This is the first moving body of a hollow robot wrist: it turns about axis 4 and carries axis 5, which crosses it at 45°.

1. Datum: the crossing. The driving hub's face is at -80 mm on axis 4, with a spigot 99.9 mm across and 3 mm long and six M5 screws on 115 mm.
2. On axis 5 sits a crossed roller bearing, 106 mm outside and 8 mm wide, from 27 to 35 mm. A ring 124 mm across must clamp it without play, by seven M3 screws on 115 mm, 45° apart; the eighth place lies under the next body's neck and stays free.
3. Inside, a bevel gear 98 mm across turns on each axis, its widest edge 18 mm from the crossing.
4. A fixed hose guide, 39 mm across, passes the crossing. Two M3 screws hold it.
5. Roll torque: 110 N m peak. The part hangs at the end of a 1.4 m forearm.
6. The gears need regreasing. Outside there is paint and solvent.
7. At most 170 mm across. 300 a year.

Weight at 1.4 m counts, so the housing is 6061-T6 aluminium. Nearly all of it is round about axis 4, so it is turned from bar, then milled in a slanted set-up for axis 5 and painted.

A ball centred on the crossing gives the same wall round both axes. Its radius follows from the clamp ring: cut 34.8 mm from the centre, a 71 mm ball leaves a face 124 mm across. This face reaches 68.4 mm along axis 4, so the ball is turned as a true arc right to its top, which the slanted cut then takes off. A front that ended flat at 66 mm would trim the face by over 3 mm on one side and leave only 0.4 mm of wall at the mouth of one M3 hole. The arc leaves that hole nearly 3 mm; a straight line from 56 to 69 mm would leave only 2 mm. Raised rings bring the outside to at most 155 mm.

The bearing's seat is 7.8 mm deep for an 8 mm ring. The ring stands 0.2 mm proud, so the clamp presses on it and not on the housing. The 0.2 mm gap left round the ring would be open to paint and solvent, so it is filled with solvent-proof sealant as the clamp goes on. The sealant is laid on the housing's face, clear of the ring, and is free of silicone, which would leave craters in the paint.

Bores of 100 mm from the rear and 101 mm from the slant clear the gears by at least 1 mm. Between them a 41 mm opening passes the hose guide, whose screws stand in the floor left round it. Six M5 threads take the hub, and a radial M6 hole takes a grease nipple or a flush plug.

The model, in build123d:

```python
"""Roll housing."""

from functools import cache
from math import acos, cos, radians, sin, tan
from build123d import *

wrist_angle = 45
bend_pose = 80
lead_in = 0.8
mark_d, mark_depth = 3, 1.5  # a pair of dimples lies in line when its axis stands at the mastering angle
nipple_d = 6


def polar(r, angle):
    return r * cos(radians(angle)), r * sin(radians(angle))


def circle_of(count, pcd, start=0):
    return [polar(pcd / 2, start + 360 * k / count) for k in range(count)]


bend_bearing = (90, 106, 8)
ring_proud = 0.2  # the bearing's outer ring stands so far out of its seat, and the clamp bears on it; sealant fills the gap round it
ball_r = 71
ring_r = 76
wrist_rear = -80
seam = 35
roll_hub_screws = circle_of(6, 115, 30)
clamp_screws = circle_of(8, 115, bend_pose + 180)[1:]
guide_d = 39
guide_ear = (1, 4)
guide_screws = [polar(24.5, a) for a in (163, 197)]
OBLIQUE = Rot(0, wrist_angle, 0)
PITCH = {3: 0.5, 4: 0.7, 5: 0.8, 6: 1.0, 8: 1.25, 10: 1.5, 12: 1.75, 16: 2.0}


def legs(points):
    """A closed outline as legs (start, middle of an arc or None, end). A third number rounds the corner, or chamfers it if negative."""
    turns = []
    for before, here, after in zip([points[-1], *points], points, [*points[1:], points[0]]):
        p, size = Vector(*here[:2]), here[2] if len(here) > 2 else 0
        u, v = (Vector(*before[:2]) - p).normalized(), (Vector(*after[:2]) - p).normalized()
        half = acos(max(-1, min(1, u.dot(v)))) / 2
        back = size / tan(half) if size > 0 else -size
        turns.append((p + u * back, p + (u + v).normalized() * (size / sin(half) - size) if size > 0 else None, p + v * back))
    out = []
    for turn, following in zip(turns, [*turns[1:], turns[0]]):
        out += [leg for leg in (turn, (turn[2], None, following[0])) if (leg[2] - leg[0]).length > 1e-6]
    return out


def outline(points, z=0, frame=Location()):
    edges = [Edge.make_line(a, b) if m is None else Edge.make_three_point_arc(a, m, b) for a, m, b in legs(points)]
    return Face(Wire(edges)).moved(frame * Pos(0, 0, z))


def section(profile, frame=Location()):
    """The half section (radius, z) of a round body, for a revolve."""
    return outline(profile, 0, frame * Plane.XZ.location)


def spots(points, z, way=1, frame=Location()):
    """Places for holes and screws on the plane z, their axes pointing out of the face."""
    return [frame * Location((*p[:2], z), (0 if way > 0 else 180, 0, 0)) for p in points]


def around(angles, r, z, frame=Location()):
    """Places for radial holes and screws."""
    return [frame * Rot(0, 0, a) * Location((r, 0, z), (0, 90, 0)) for a in angles]


def holes(piece, places, d, depth, kind="drill", blind=False, pitch=None, point=140):
    """Enters holes in the hole table of the piece being built. Kinds: drill, tap, ream, flat (counterbore), sink, bore, seat (a bore with a lead-in)."""
    r, end = d / 2, depth
    profile = [(0, 0), (r, 0), (r, -depth), (0, -depth)]
    if kind == "sink":
        profile = [(0, 0), (r, 0), (0, -r)]
    elif kind == "seat":
        profile[1:2] = [(r + lead_in, 0), (r, -lead_in)]
    elif kind == "tap" and blind:
        core, end = (d - PITCH[d]) / 2, depth + 2 * PITCH[d]
        profile = [*profile[:3], (core, -depth), (core, -end), (0, -end - core * tan(radians(20)))]
    elif blind and kind != "bore":
        profile[3] = (0, -depth - r / tan(radians(point / 2)))
    cutter = Solid.revolve(section(profile), 360, Axis.Z)
    piece.table = [*piece.table, *(dict(place=p, d=d, depth=depth, end=end, kind=kind, blind=blind, pitch=pitch, room=cutter.moved(p)) for p in places)]


def seat(piece, d, mouth, floor, at=(0, 0), frame=Location(), blind=True, kind="seat"):
    """A milled bore from the face at 'mouth' to 'floor'."""
    holes(piece, spots([at], mouth, mouth - floor, frame), d, abs(mouth - floor), kind, blind)


def opening(piece, d, mouth, back, at=(0, 0), frame=Location()):
    seat(piece, d, mouth, back, at, frame, False, "bore")


def mark(piece, place):
    holes(piece, [place], mark_d, mark_depth, blind=True, point=118)


def done(piece):
    """The piece with the holes of its table cut."""
    part, table = piece.part, piece.table
    if table:
        with BuildPart() as drilled:
            add(part)
            add([hole["room"] for hole in table], mode=Mode.SUBTRACT)
        part = drilled.part
    part.table = table
    return part


def on_ball(z, r):
    return (r * r - z * z) ** 0.5, z


crown = on_ball(57, ball_r)  # from here to its top the ball is a true arc: the tangents at both ends meet in a corner, which ball_r rounds
roll_housing_outside = [(66, wrist_rear, -1), (66, -72, 2), (72, -63, 5), (66, -54, 2), (75.5, -42, 5), (69, -30, 2), (ring_r + 1.5, -17, 5), (ball_r, -5, 2),
                        (*on_ball(8, ring_r + 1.5), 5), (*on_ball(19, ball_r), 2), (*on_ball(32, ring_r + 1.5), 5), (*on_ball(40, ball_r), 2),
                        (*on_ball(52, ring_r + 0.5), 5), (*on_ball(56, ball_r), 2), crown, (ball_r * crown[0] / (ball_r + crown[1]), ball_r, ball_r), (0, ball_r)]
roll_housing_profile = [(50, wrist_rear, -0.5), *roll_housing_outside, (0, 4.55), (12.5, 0), (50, 0)]
bend_seat = seam - bend_bearing[2]
ball_plug_at = -42
slant_face = seam - ring_proud


@cache
def make_roll_housing():
    """A ring-stepped ball, cut on the slant for axis 5."""
    with BuildPart() as p:
        p.table = []  # of holes, which are cut at the end
        revolve(section(roll_housing_profile), Axis.Z)
        split(bisect_by=Plane(OBLIQUE).offset(slant_face), keep=Keep.BOTTOM)
        seat(p, bend_bearing[1], slant_face, bend_seat, frame=OBLIQUE)
        seat(p, 101, bend_seat, guide_ear[0], frame=OBLIQUE, kind="bore")
        opening(p, guide_d + 2, guide_ear[0], -21, frame=OBLIQUE)  # round the hoses' elbow
        holes(p, spots(guide_screws, guide_ear[0], 1, OBLIQUE), 3, 9, "tap", True)
        holes(p, spots(roll_hub_screws, wrist_rear, -1), 5, 10, "tap", True)
        holes(p, spots(clamp_screws, slant_face, 1, OBLIQUE), 3, 9, "tap", True)
        holes(p, around([90], 76, ball_plug_at), nipple_d, 27, "tap")  # for a grease nipple, and plugged flush
        mark(p, around([90], 66, wrist_rear + 4)[0])
    return done(p)


result = make_roll_housing()
```
